Each operating shaft of our switch drive carries a crank made of two equal side plates, 26 mm apart, with the main spring's eye between them. I need the side plate.

From the shaft's axis, seen from the front:
- shaft: 25 mm seat, fixed rigidly to the plate
- crank pin for the spring: 12 mm, 50 mm out, a running fit through both plates
- driver pin: 16 mm, 32 mm out, 143° anticlockwise from the crank pin, fixed rigidly

The crank turns 130°. On the way, the driver pin's side passes a round column whose surface is 49 mm from the shaft's axis.

At dead centre the spring pushes with 30 N/mm x 74 mm = 2.2 kN, or 1.1 kN a plate. The lever brings up to 80 N m.

It works indoors, -25 to 40 °C, for 1,000 operations. Two cranks in each switch make 6,000 plates a year.

Shaft and driver pin must be rigid with the plate, so I weld them. S355 welds readily. The plate is laser-cut from 6.35 mm sheet and zinc plated after welding.

The outline wraps three eyes. Round the shaft its radius is 24 mm, which leaves 11.4 mm of metal outside the hole for the fillet weld. Round the driver pin it is 14 mm, so the eye reaches 46 mm from the shaft and passes the column with 3 mm to spare. Round the crank pin it is 13 mm, a 7 mm wall once the hole is reamed.

The holes for welded parts are 25.2 and 16.1 mm, so the parts slip in. Welding pulls the plates slightly, so the 12 mm crank pin holes are reamed afterwards, in line through both. Cut at the full 12 mm, they would leave the reamer nothing to true, so the laser cuts them at 11.5 mm, which leaves 0.25 mm a side. The play in the other two holes could alone put a crank pin hole 0.3 mm out, so a pin in the welding jig holds the pair in line.

If one plate had to carry the lever's whole 80 N m, that would give about 38 MPa beside the shaft hole. At dead centre the crank pin presses on its hole with 1,100 / (12 x 6.35) = 14 MPa.

The model, in CadQuery:

```python
"""Crank cheek."""

import math
import cadquery as cq

HEAVY = 6.35


def polar(radius, angle):
    return cq.Vector(radius * math.cos(math.radians(angle)), radius * math.sin(math.radians(angle)))


SEAT_D = 25
CRANK_R = 50
CRANK_A = 147
DRIVER_R = 32
DRIVER_A = 290
DRIVER_D = 16
CRANK_PIN_D = 12
REAM_STOCK = 0.5  # left in the crank pin hole, reamed after welding


def heading(way):
    return math.degrees(math.atan2(way.y, way.x))


def belt(*lobes):
    """The outline round circles (centre, radius), listed anticlockwise."""
    lobes = [(cq.Vector(centre), radius) for centre, radius in lobes]
    turns = [
        heading(b - a) - math.degrees(math.acos((r - s) / (b - a).Length))
        for (a, r), (b, s) in zip(lobes, lobes[1:] + lobes[:1])
    ]
    start = lobes[-1][0] + polar(lobes[-1][1], turns[-1])
    outline = cq.Workplane("XY").moveTo(start.x, start.y)
    for k, (centre, radius) in enumerate(lobes):
        sweep = (turns[k] - turns[k - 1]) % 360
        first = centre + polar(radius, turns[k - 1])
        middle = centre + polar(radius, turns[k - 1] + sweep / 2)
        last = centre + polar(radius, turns[k])
        outline = outline.lineTo(first.x, first.y).threePointArc(middle, last)
    return outline.close()


CENTRE = (0, 0)

CRANK_PIN = polar(CRANK_R, CRANK_A)
DRIVER_PIN = polar(DRIVER_R, DRIVER_A)

result = (
    belt((CRANK_PIN, 13), (DRIVER_PIN, 14), (CENTRE, 24))
    .moveTo(*CENTRE).circle((SEAT_D + 0.2) / 2)
    .moveTo(DRIVER_PIN.x, DRIVER_PIN.y).circle((DRIVER_D + 0.1) / 2)
    .moveTo(CRANK_PIN.x, CRANK_PIN.y).circle((CRANK_PIN_D - REAM_STOCK) / 2)
    .extrude(HEAVY)
)
```
